- First reduction after the motor in a toy robot's wheel drive. It turns at a third of the motor's speed and drives the next wheel 3.2 times slower again.
- Datum: z along its fixed steel pin, 2 mm across, outward from the motor's face.
- Motor pinion: acetal, 10 teeth, module 0.5, 20°, profile shift +0.3, 10 mm away, teeth from z 2.2 to 7.
- Next wheel: acetal, 32 teeth, same module, shift −0.3, 10.5 mm away, teeth from z 7.4 to 10.4.
- Seats at z 2.6 and z 11.2 limit it endwise.
- The motor runs up to 11,000 rpm and gives 4.5 mN m when stalled.
- Greased, closed case; quiet running counts.
- 200,000 a year.

The two ratios and centre distances fix 30 teeth for the wheel and 10 for the pinion, both at module 0.5. I mould them as one piece, so no joint has to carry the torque.

Both neighbours are acetal, and acetal on acetal tends to wear and squeak, so this gear is PA6.

At stall it carries 4.5 × 3 = 13.5 mN m, or 5.4 N at the pinion's 2.5 mm radius. With 3 mm of contact and a tooth form factor near 0.3, the root sees 5.4 / (3 × 0.5 × 0.3) = 12 MPa.

The pinion is shifted out by 0.3, which reduces undercut and leaves 0.9 mm between tooth root and the 2.2 mm bore. The wheel is shifted in to match. Its face is 3 mm wide, and a ring recess thins the web to 1.6 mm, so it shrinks evenly. A small raised hub takes the end thrust. The total end play is 0.5 mm.

The model, in build123d:

```python
"""First gear."""

import math
from build123d import *

RIB_DRAFT = 0.6
PLAY = 0.2  # by which the bore is wider than the steel pin
MODULE, SHIFT, BACKLASH = 0.5, 0.3, 0.1
STAGES = [(10, 30), (10, 32), (12, 38)]  # teeth, from the motor on: 30.4 to 1
CASE_H = 16
FIRST_Z = 3.2
OUTPUT_Z = 11.2
FACE = 3
WEB_RECESS = 1.4
END_FLOAT = 0.3
PIN_D = 2


def slope(angle):
    return math.tan(math.radians(angle))


def post(d, root, tip, angle=RIB_DRAFT):
    """A drafted round post, or the pin that cores a hole, of diameter d at its tip."""
    height, plane = abs(tip - root), Plane((0, 0, root), z_dir=(0, 0, tip - root))
    return Solid.make_cone(d / 2 + height * slope(angle), d / 2, height, plane) if angle else Solid.make_cylinder(d / 2, height, plane)


def lead_in(d, mouth, way, size=0.3):
    """The chamfer at the mouth of a hole that runs from height mouth along way (1 or -1)."""
    return post(d, mouth, mouth + way * size, 45)


def gear_outline(teeth, pinion):
    """Involute teeth of 20 degrees. A wheel has a tooth on +x, a pinion a gap; pinions are shifted out and wheels in."""
    shift, pitch = SHIFT if pinion else -SHIFT, MODULE * teeth / 2
    base, tip, root = pitch * math.cos(math.radians(20)), pitch + MODULE * (1 + shift), pitch - MODULE * (1.25 - shift)
    involute = lambda r: math.tan(math.acos(min(base / r, 1))) - math.acos(min(base / r, 1))
    half = lambda r: (MODULE * (math.pi / 2 + 2 * shift * slope(20)) - BACKLASH / 2) / (2 * pitch) + involute(pitch) - involute(r)
    at = lambda r, angle: Vector(r * math.cos(angle), r * math.sin(angle))
    radii, step, edges = [root + (tip - root) * k / 5 for k in range(6)], 2 * math.pi / teeth, []
    for middle in (step * (k + 0.5 * pinion) for k in range(teeth)):
        rising, falling = [at(r, middle - half(r)) for r in radii], [at(r, middle + half(r)) for r in reversed(radii)]
        edges += [Edge.make_spline(rising), Edge.make_line(rising[-1], falling[0]), Edge.make_spline(falling), Edge.make_line(falling[-1], at(root, middle + step - half(root)))]
    return Face(Wire(edges))


def web_recess(teeth, hub, z):
    """The ring that thins a wheel's web, from its underside at z."""
    rim = MODULE * teeth / 2 - 2.2
    return post(2 * rim, z, z + WEB_RECESS).cut(post(hub, z + WEB_RECESS, z))


wheel = STAGES[0][1]
pinion = STAGES[1][0]
z = FIRST_Z
end = OUTPUT_Z - END_FLOAT

with BuildPart() as gear:
    extrude(Pos(0, 0, z) * gear_outline(wheel, False), amount=FACE)
    extrude(Pos(0, 0, z + FACE) * gear_outline(pinion, True), amount=end - z - FACE)
    add(web_recess(wheel, 4.8, z), mode=Mode.SUBTRACT)
    add(post(4.8, z, z - 0.4, 0))
    add([post(PIN_D + PLAY, 0, CASE_H, 0), lead_in(PIN_D + PLAY, z - 0.4, 1)], mode=Mode.SUBTRACT)

result = gear.part
```
